Wanted: 40 covers a year for the hood over a slope mower's pumps and oil cooler. The cover keeps rain off, lets heat out and carries two work lamps.

Origin: the machine's middle plane, the rear edge of the hood's side walls, the deck's top; x right, y forward, z up.

- The side walls end in flanges at z = 357, out to x = ±133, with M6 threads at x = ±118; y = 28 and 183.
- From y = 207 their edges slope down to z = 268 at y = 508, where they stand at x = ±157.
- Their rear tabs, in the plane y = 0, have M6 threads at x = ±107, z = 323.
- The lamps weigh about 0.33 kg each and stand on M8 studs at x = ±65, y = 31. Their two 5 mm leads go down between them.
- The cover must lift off without disturbing the side walls.

A lid with a rear skirt and a sloping nose covers the top, the slope at the front and the upper part of the rear. It takes one blank, one louvre tool and two folds: 2 mm aluminium 5052-H32, laser-cut, louvred in a press, folded and powder coated.

The flat part is 300 mm wide, so it overhangs each wall by 17 mm and rain drips off outside. The nose slopes by 16°, as the walls do, and widens to 328 mm.

Four 6.6 mm holes in the top and two in the skirt meet the walls' threads, so six screws free the whole lid. The lamps have 9 mm holes for their studs, and a 25 mm hole between them takes a sealing grommet for both leads.

In the nose, 22 pressed louvres give 94 cm² for warm air to leave. Each is 98 mm long and open by 5 mm on its lower side only, where its lip overhangs the gap by 1.4 mm. Plain slots of the same area would lie open to the sky, and rain would fall and run straight through them. On a climb steeper than 16° the louvres face upward too, and let some rain in.

They stand 24 mm apart in two columns, and water runs off past their ends. The 64 mm between the columns stays flat, because the knife motor's hoses cross the nose there, one of them only 8 mm above it. A louvre is 7 mm high, and would leave that hose 1 mm.

The model, in CadQuery:

```python
"""Hood top. The origin lies on the floor under the middle of the axle, 83 mm ahead of the brief's origin and 505 mm below it."""

from math import atan2, degrees, hypot, tan
import cadquery as cq

SIDES = (-1, 1)
CLEAR = {3: 3.4, 4: 4.5, 5: 5.5, 6: 6.6, 8: 9, 10: 11, 12: 13.5, 16: 17.5, 20: 22}  # clearance holes, ISO 273 medium
HOOD_X = 168
HOOD_TOP_X = 133
HOOD_Z = 862
HOOD_T = 2
HOOD_Y = (-83, 425)
HOOD_BROW_Y = 130
HOOD_NOSE_Z = 775
HOOD_TOP_SCREWS = (-55, 100)
HOOD_REAR_SCREW = (107, 828)
LAMP_X = 65
LAMP_Y = -52
LAMP_LEAD_HOLE = 25
LOUVRE = (98, 16, 5)  # length, width and gap
LOUVRE_X = 81  # two columns; hoses cross the nose between them


def both_sides(*corners):
    """The corners of an outline's right half, and their mirror images."""
    return [*corners, *((-c[0], *c[1:]) for c in reversed(corners))]


def louvres(sheet, slits, length, width, gap, t, plane):
    """Louvres pressed out of a sheet of thickness t that lies under a plane. Each opens at its slit, toward the plane's y."""
    louvre = cq.Workplane("XZ").wedge(
        length, gap + t, width, 10, 0, length - 10, 2, centered=(True, False, False), combine=False
    ).val()
    pressed = cq.Workplane(plane).pushPoints(slits).eachpoint(lambda loc: louvre.moved(loc), True)
    return sheet.union(pressed).cut(pressed.translate(plane.zDir * -t))


HOOD_TOP_HOLES = [(side * (HOOD_TOP_X - 15), y) for side in SIDES for y in HOOD_TOP_SCREWS]
HOOD_REAR_HOLES = [(side * HOOD_REAR_SCREW[0], HOOD_REAR_SCREW[1]) for side in SIDES]

rear, z, x = HOOD_Y[0] - HOOD_T, HOOD_Z + HOOD_T, HOOD_TOP_X + 17
drop, run = HOOD_Z - HOOD_NOSE_Z, HOOD_Y[1] - HOOD_BROW_Y
nose = cq.Plane(origin=(0, HOOD_BROW_Y, z), xDir=(1, 0, 0), normal=(0, drop, run))

# The bends have an inner radius of one sheet thickness
bend_r = 2 * HOOD_T
slope = atan2(drop, run)
set_back = bend_r * tan(slope / 2)
top_y = (rear + bend_r, HOOD_BROW_Y - set_back)
flap_x = HOOD_TOP_X - 6 + 24 * bend_r / (z - HOOD_NOSE_Z + 10)

top = (
    cq.Workplane("XY", origin=(0, 0, HOOD_Z))
    .moveTo(0, sum(top_y) / 2)
    .rect(2 * x, top_y[1] - top_y[0])
    .pushPoints(HOOD_TOP_HOLES)
    .circle(CLEAR[6] / 2)
    .pushPoints([(side * LAMP_X, LAMP_Y) for side in SIDES])
    .circle(CLEAR[8] / 2)
    .pushPoints([(0, LAMP_Y)])
    .circle(LAMP_LEAD_HOLE / 2)
    .extrude(HOOD_T)
)

rear_flap = (
    cq.Workplane("XZ", origin=(0, HOOD_Y[0], 0))
    .polyline(both_sides((flap_x, z - bend_r), (HOOD_TOP_X + 18, HOOD_NOSE_Z - 10)))
    .close()
    .pushPoints(HOOD_REAR_HOLES)
    .circle(CLEAR[6] / 2)
    .extrude(HOOD_T)
    .edges("|Y")
    .edges("<Z")
    .fillet(8)
)
rear_bend = (
    cq.Workplane("XZ", origin=(0, top_y[0], 0))
    .moveTo(0, z - HOOD_T / 2)
    .rect(2 * flap_x, HOOD_T)
    .revolve(90, (0, z - bend_r, 0), (1, z - bend_r, 0))
)

nose_panel = (
    cq.Workplane(nose)
    .polyline(both_sides((x, set_back), (x, 12), (HOOD_X - 4, hypot(drop, run))))
    .close()
    .extrude(-HOOD_T)
    .edges(cq.selectors.ParallelDirSelector(nose.zDir))
    .edges(">Y")
    .fillet(12)
)
nose_bend = (
    cq.Workplane("XZ", origin=(0, top_y[1], 0))
    .moveTo(0, z - HOOD_T / 2)
    .rect(2 * x, HOOD_T)
    .revolve(degrees(slope), (0, z - bend_r, 0), (-1, z - bend_r, 0))
)

hood = top.union(rear_bend).union(rear_flap).union(nose_bend).union(nose_panel)
slits = [(side * LOUVRE_X, 44 + 24 * k) for side in SIDES for k in range(11)]
result = louvres(hood, slits, *LOUVRE, HOOD_T, nose)  # vents that open down the slope
```
